This plastic tip meters the oil in a door closer's speed valve.
- It is moulded onto a brass stem. From the stem's shoulder a spigot stands out 5.5 mm: a 2.2 mm neck for 3.2 mm, then 3 mm in diameter.
- It closes on the sharp edge of a 6 mm hole in aluminium, 9.8 mm from the shoulder when shut. On the stem's side of that edge the bore is 7.2 mm.
- The stem moves 0.75 mm per turn and opens three turns. Normal closing speed should fall near half a turn, with fine control over the whole range.
- Oil at up to 75 bar, from −30 to +50 °C. The oil thins as it warms, and the door should speed up as little as possible.
- Needed: 300,000 a year.

Here a plastic that grows with heat is an advantage. Acetal expands by about 110 millionths per degree and the aluminium seat by 23. On 6 mm, 20 degrees of warming closes the gap by 0.01 mm. At half a turn the gap is only 0.0375 mm on diameter, so that is a useful correction.

The tip tapers from 6.1 to 5.7 mm over 4 mm, which opens the gap by 0.075 mm on diameter per turn. The seat touches 3 mm from the tip and full lift is 2.25 mm, so the taper never leaves the hole.

From its largest diameter the nose also narrows back towards the shoulder. The mould parts at that diameter, and both halves have draft. A 2.4 mm hole in the tip, 5.5 mm deep, avoids a thick lump that would sink and spoil the taper.

CAD program (CadQuery, mm):

```python
"""Valve nose. z = 0 is the stem's shoulder."""

from math import radians, tan
import cadquery as cq

VALVE_PITCH = 0.75
VALVE_CORE = 7.2
VALVE_SEAT = 6
VALVE_CORED = 24.5
VALVE_THREAD_END = 12
VALVE_TURNS = 3
STAKE_T = 0.8
VALVE_SHUT = STAKE_T + VALVE_TURNS * VALVE_PITCH  # the depth of its head
NEEDLE_ROOT, NEEDLE_TIP, TAPER_L, NEEDLE_CORE, NEEDLE_CORE_L = 6.1, 5.7, 4, 2.4, 5.5
SPIGOT_D, SPIGOT_NECK, SPIGOT_NECK_L, SPIGOT_L = 3, 2.2, 3.2, 5.5  # it is moulded over the stem's spigot
POINT = tan(radians(31))  # a drill's point rises this much for each mm of radius

SEAT_AT = VALVE_CORED + POINT * (VALVE_CORE - VALVE_SEAT) / 2
NEEDLE_L = SEAT_AT - VALVE_SHUT - VALVE_THREAD_END + TAPER_L * (VALVE_SEAT - NEEDLE_TIP) / (NEEDLE_ROOT - NEEDLE_TIP)

spigot = (
    cq.Workplane("XY")
    .circle(SPIGOT_NECK / 2)
    .extrude(-SPIGOT_NECK_L)
    .union(
        cq.Workplane("XY", origin=(0, 0, -SPIGOT_L))
        .circle(SPIGOT_D / 2)
        .extrude(SPIGOT_L - SPIGOT_NECK_L)
    )
)

nose = (
    cq.Workplane("XZ")
    .polyline([
        (0, 0),
        (0, NEEDLE_CORE_L - NEEDLE_L),
        (NEEDLE_CORE / 2 - 0.1, NEEDLE_CORE_L - NEEDLE_L),
        (NEEDLE_CORE / 2, -NEEDLE_L),
        (NEEDLE_TIP / 2, -NEEDLE_L),
        (NEEDLE_ROOT / 2, TAPER_L - NEEDLE_L),
        (NEEDLE_TIP / 2, 0),
    ])
    .close()
    .revolve(360, (0, 0, 0), (0, 1, 0))
    .cut(spigot)
)

result = nose
```
